- Purpose: hold a depth camera steady above and behind a rotating laser scanner on a small robot's deck.
- Datum: deck's top, on the scanner's axis; x rearward, z up, mm.
- Scanner: 76 across, 41 high; it measures in the plane z 27, through two eyes that turn with its head, 15 to each side of the axis. This piece may hide 5 degrees in all, only toward the rear.
- Camera: sole at z 63, spanning x 35.5 to 68.5 and y ±22; M6 thread, 8 deep, at x 56.
- Deck: 1.5 sheet with 3.4 holes for M3 from below, at (68.1, ±30.1) and (82.8, ±38.6).
- The camera's lead, 3.6 thick, comes down at y 0: it passes z 63 at x 88, and below z 50 it hangs near x 72, with a ferrite 15 across; keep that space open.
- Load: camera 0.3 kg, centre at z 93, knocks of 3 g in any direction: 8.8 N.
- Indoors; 300 a year.

Hiding no more than 5 degrees settles the shape. Two flat legs, edge-on to the scanner's axis and 30 degrees to each side of the rear, would seem to do: at 67 mm from the axis each 2 mm leg would hide 1.7 degrees from a beam that starts on the axis, 3.4 in all.

But the scanner's eyes stand 15 mm off the axis and would see such legs' 27 mm depth aslant. Each leg would hide 5.0 degrees from one eye and 5.5 from the other, at different headings: 21 in all, 16 too many. So one round steel post carries the bridge, at (94, 15), beside the lead. It is 8 mm thick, necked to 3.8 mm from z 20 to 34; paint of 0.1 mm a side makes that 4 mm. At 95.2 mm from the axis the neck hides asin(17 / 95.2) - asin(13 / 95.2) = 2.44 degrees from each eye, 4.9 in all.

Bridge and foot plate are laser-cut from 2 mm sheet and stay flat; the post is turned from bar. A jig holds the three while the post is welded all round at both ends. The bridge has a tongue 35 mm wide under the camera's sole, with a 6.6 mm hole for the M6 screw. It ends at x 83.5, short of the lead, but for an arm from y 8 to 22 that passes beside the lead and over the post. The foot plate is cut away under the ferrite. It takes pressed-in M3 nuts over the deck's four holes, so the screws come from below the deck.

Steel gives stiffness in a thin neck. S235 welds well and is soft enough for the pressed nuts.

The neck is the weakest place. The camera's centre lies 73 mm above the neck's lower end and 48 mm away in plan, so 87.4 mm off, and a knock square to that line is the worst case. With the camera's overhanging weight it bends the neck with 8.8 x 87.4 + 2.9 x 48 = 908 N mm: 169 MPa, 72% of the yield strength of S235. Over its 14 mm the neck then leans 0.3 degrees, and springs back.

CAD program (FreeCAD, mm):

```python
"""Camera bracket. A bridge on one necked post, welded to a foot plate. Origin: on the deck, on the lidar's axis."""

import FreeCAD as App
import Part
from FreeCAD import Vector

CLINCH_HOLE = 4.2  # shank of self-clinching M3 nuts
DECK_Z = 105
LIDAR_X = -20
BRIDGE_Z, BRACKET_T = 168, 2
POST_AT, POST_D = (94, 15), 8  # beside the camera's lead
SCAN_H, NECK_D, NECK_L = 27, 3.8, 14  # the neck stands in the lidar's view, 4 thick once painted
PLATE_REAR = 100  # rear edge of foot plate and arm, with room for the post's weld
FOOT_FRONT, FOOT_W, FOOT_R = 62, 90, 4
FERRITE_GAP = (18, 18)  # cut from the foot plate's front edge, under the lead's ferrite
FOOT_NUTS = [(x, side * y) for side in (-1, 1) for x, y in ((68.1, 30.1), (82.8, 38.6))]
BRIDGE_END, ARM_Y = 83.5, (8, 22)  # the bridge stops short of the lead, the arm passes beside it
TONGUE_X, TONGUE_W = 16, 35
MOUNT_X = 36
MOUNT_CLEAR = 6.6


height = BRIDGE_Z - DECK_Z

# foot plate
foot = Part.makeBox(PLATE_REAR - FOOT_FRONT, FOOT_W, BRACKET_T, Vector(FOOT_FRONT, -FOOT_W / 2, 0))
foot = foot.makeFillet(FOOT_R, [e for e in foot.Edges if e.BoundBox.ZLength > BRACKET_T / 2])
foot = foot.cut(Part.makeBox(2 * FERRITE_GAP[0], FERRITE_GAP[1], BRACKET_T,
                             Vector(FOOT_FRONT - FERRITE_GAP[0], -FERRITE_GAP[1] / 2, 0)))

post = Part.makeCylinder(POST_D / 2, height - 2 * BRACKET_T, Vector(*POST_AT, BRACKET_T))

# the groove that leaves the post's neck, round at both ends
x, y = POST_AT[0] + POST_D / 2, POST_AT[1]
r = (POST_D - NECK_D) / 2
low, high = SCAN_H - NECK_L / 2, SCAN_H + NECK_L / 2
groove = Part.Wire([
    Part.LineSegment(Vector(x - r, y, high), Vector(x - r, y, low)).toShape(),
    Part.Arc(Vector(x - r, y, low), Vector(x, y, low - r), Vector(x + r, y, low)).toShape(),
    Part.LineSegment(Vector(x + r, y, low), Vector(x + r, y, high)).toShape(),
    Part.Arc(Vector(x + r, y, high), Vector(x, y, high + r), Vector(x - r, y, high)).toShape(),
])
post = post.cut(Part.Face(groove).revolve(Vector(*POST_AT, 0), Vector(0, 0, 1), 360))

# bridge, with the tongue under the camera and the arm over the post
outline = [(TONGUE_X - LIDAR_X, TONGUE_W / 2), (TONGUE_X - LIDAR_X, -TONGUE_W / 2), (BRIDGE_END, -TONGUE_W / 2), (BRIDGE_END, ARM_Y[0]),
           (PLATE_REAR, ARM_Y[0]), (PLATE_REAR, ARM_Y[1]), (BRIDGE_END, ARM_Y[1])]
points = [Vector(px, py, height - BRACKET_T) for px, py in outline]
bridge = Part.Face(Part.makePolygon(points + points[:1])).extrude(Vector(0, 0, BRACKET_T))

holes = [Part.makeCylinder(CLINCH_HOLE / 2, BRACKET_T, Vector(px, py, 0)) for px, py in FOOT_NUTS]
holes.append(Part.makeCylinder(MOUNT_CLEAR / 2, BRACKET_T, Vector(MOUNT_X - LIDAR_X, 0, height - BRACKET_T)))

result = foot.multiFuse([post, bridge]).cut(holes).removeSplitter()
Part.show(result)
```
